One of a drone's batteries hangs below two rails, pressed against this flat piece by straps. Datum: midway between the rails, x across them.

- Battery: 140 mm along x, 42 wide, 44 high, 0.68 kg, centred at x = -24. A thin bonded pad lies between it and this piece.
- Rail clips on the other face: M3 screws at (±40, ±9), put in from the battery's side. The clips cover x from 23 to 45 mm on both sides.
- Two straps, 25 mm wide, go round battery and piece at x = -58 and x = 10.
- A stop block, 9 x 22 mm, at each end of the battery, centred at x = -99.5 and 51.5, with M3 bolts at y = ±6.

A hard landing pulls the battery down with about 50 N. Nothing hard may press into the cells. 100 a year.

The battery is soft, so I back it over its whole length: a bed of 140 x 40 mm, routed from 3 mm phenolic laminate. At 40 mm it is 2 mm narrower than the battery, so it does not stand out past the battery's sides. The straps still turn over its long edges on the clips' side, and the battery hangs from these. The model leaves them sharp: they must be broken by 0.5 mm, or they chafe the straps.

A tongue 22 mm wide at each end carries a stop block, which makes the piece 160 mm long. The blocks stand 1 mm off the battery.

The clip screws are countersunk to 6.72 mm, so their heads lie flush under the pad. The straps have just 0.5 mm to the clips.

In a landing each strap pulls with 25 N. The one at x = -58 acts 13 mm beyond the clip, which bends the sheet with about 5 MPa. Beside a window it is 16 at most; the laminate breaks at about 100. Three windows of 16 x 20 mm therefore cost nothing in strength that matters, and save about 4 g.

The model, in build123d:

```python
"""Lower tray. Backs the hanging pack over its whole length; a tongue at each end takes a stop.

Drawn upside down: z = 0 lies on the rail clips, and the pack's side is the upper face.
"""

from build123d import *

m3_clear = 3.4
rail_pitch = 60
clip_bolt = (10, 9)
battery_size = (140, 42, 44)
lower_battery_at = (-24, -43)
tray_size = (94, 40)
tray_t = 3
sink_d = 6.72
pack_stop_size, pack_stop_bolt, pack_play = (9, 22, 15), 6, 1  # and a block at each end
pack_stop_x = battery_size[0] / 2 + pack_play + pack_stop_size[0] / 2  # from the pack's middle
clip_holes = [(x * (rail_pitch / 2 + clip_bolt[0]), y * clip_bolt[1]) for x in (1, -1) for y in (1, -1)]
pack_stops = [(lower_battery_at[0] + x * pack_stop_x, 0) for x in (1, -1)]
pack_stop_holes = [(x, y + v * pack_stop_bolt) for x, y in pack_stops for v in (1, -1)]
lower_tray_windows = [(x, 0) for x in (-70, -14, 14)]


def tray_plate(outline, windows, *holes):
    with BuildPart() as part:
        with BuildSketch():
            add(outline)
            with Locations(*windows):
                RectangleRounded(16, 20, 4, mode=Mode.SUBTRACT)
            with Locations(*clip_holes, *holes):
                Circle(m3_clear / 2, mode=Mode.SUBTRACT)
        extrude(amount=tray_t)
        with Locations(*[(x, y, tray_t) for x, y in clip_holes]):
            CounterSinkHole(m3_clear / 2, sink_d / 2, counter_sink_angle=90)
    return part.part


def lower_bed():
    """What lies on the hanging pack, from end to end."""
    with BuildSketch() as sketch:
        with Locations((lower_battery_at[0], 0)):
            RectangleRounded(battery_size[0], tray_size[1], 4)
    return sketch.sketch


with BuildSketch() as outline:
    add(lower_bed())
    with Locations((lower_battery_at[0], 0)):
        RectangleRounded(2 * pack_stop_x + pack_stop_size[0], pack_stop_size[1], 2)
    fillet([v for v in outline.vertices() if abs(abs(v.Y) - pack_stop_size[1] / 2) < 0.01 and abs(v.X - lower_battery_at[0]) < pack_stop_x], 2)

result = tray_plate(outline.sketch, lower_tray_windows, *pack_stop_holes)
```
